Four of these hold a small receiver deck above the top plate of a quadcopter.

- The deck must stand at least 30 mm above the plate, to keep a compass away from power leads.
- Plate and deck are both 2 mm sheet with 3.3 mm holes. The frame's standard M3 × 6 screws are to be used at both ends.
- The deck's hole centres lie 4.5 mm from its edge, and the post shouldn't stick out past it.
- Deck and receivers weigh about 55 g together. In a hard landing at 20 g they push sideways with 11 N, shared by four posts.
- Light, and proof against damp grass.
- 800 a year.

A round post with a thread in each end is a bar-lathe part, and at 800 a year it comes off the machine complete. I choose 6061 aluminium because it is light, takes an M3 thread and can be anodised against damp.

It is 35 mm long, 5 more than the compass needs. The diameter of 6.5 mm stays inside the deck's edge (3.25 against 4.5 mm) and leaves 1.75 mm of metal round each thread.

Each M3 × 6 screw passes 2 mm of sheet and enters 4 mm. The threads are 6 mm deep in holes drilled to 8, so a screw never bottoms before it clamps. The middle stays solid.

In the hard landing one post sees 2.7 N at 35 mm, or 95 N·mm. At the threaded end that is about 4 MPa, so strength doesn't set the size. Both ends have a 0.3 mm chamfer.

The model, in build123d:

```python
"""Deck post."""

import math
from build123d import *

PITCH = {2: 0.4, 2.5: 0.45, 3: 0.5, 6: 1.0}
DRILL_POINT = 140
LEAD_IN = 0.3
POST_D, POST_L, POST_THREAD = 6.5, 35, 6
UP = (Align.CENTER, Align.CENTER, Align.MIN)


def point_length(d):
    """Length of a drill's point."""
    return d / 2 / math.tan(math.radians(DRILL_POINT / 2))


def bore(d, at, way, depth, point=False, lead=0):
    """Sinks a hole into the part in hand, with a drill's point or a lead-in if asked."""
    mouth = Plane(at, z_dir=way)
    with Locations(mouth):
        Cylinder(d / 2, depth, align=UP, mode=Mode.SUBTRACT)
        if lead:
            Cone(d / 2 + lead, d / 2, lead, align=UP, mode=Mode.SUBTRACT)
    if point:
        with Locations(mouth.offset(depth)):
            Cone(d / 2, 0, point_length(d), align=UP, mode=Mode.SUBTRACT)


def tapped(size, at, way, thread, drilled):
    """A blind tapped hole."""
    bore(size - PITCH[size], at, way, drilled, point=True)
    bore(size, at, way, thread)


def turned(profile, axis=Axis.Z, mode=Mode.ADD):
    """Revolves a profile of (radius, place along the axis) into the part in hand."""
    plane = {"X": Plane.YX, "Y": Plane.XY, "Z": Plane.XZ}["XYZ"[list(axis.direction).index(1)]]
    with BuildSketch(plane) as section:
        with BuildLine():
            Polyline(*profile, close=True)
        make_face()
    revolve(section.sketch, axis, mode=mode)


def rod_profile(d, length):
    r = d / 2
    return [(0, 0), (r - LEAD_IN, 0), (r, LEAD_IN), (r, length - LEAD_IN), (r - LEAD_IN, length), (0, length)]


with BuildPart() as post:
    turned(rod_profile(POST_D, POST_L))
    tapped(3, (0, 0, 0), (0, 0, 1), POST_THREAD, POST_THREAD + 2)
    tapped(3, (0, 0, POST_L), (0, 0, -1), POST_THREAD, POST_THREAD + 2)

result = post.part
```
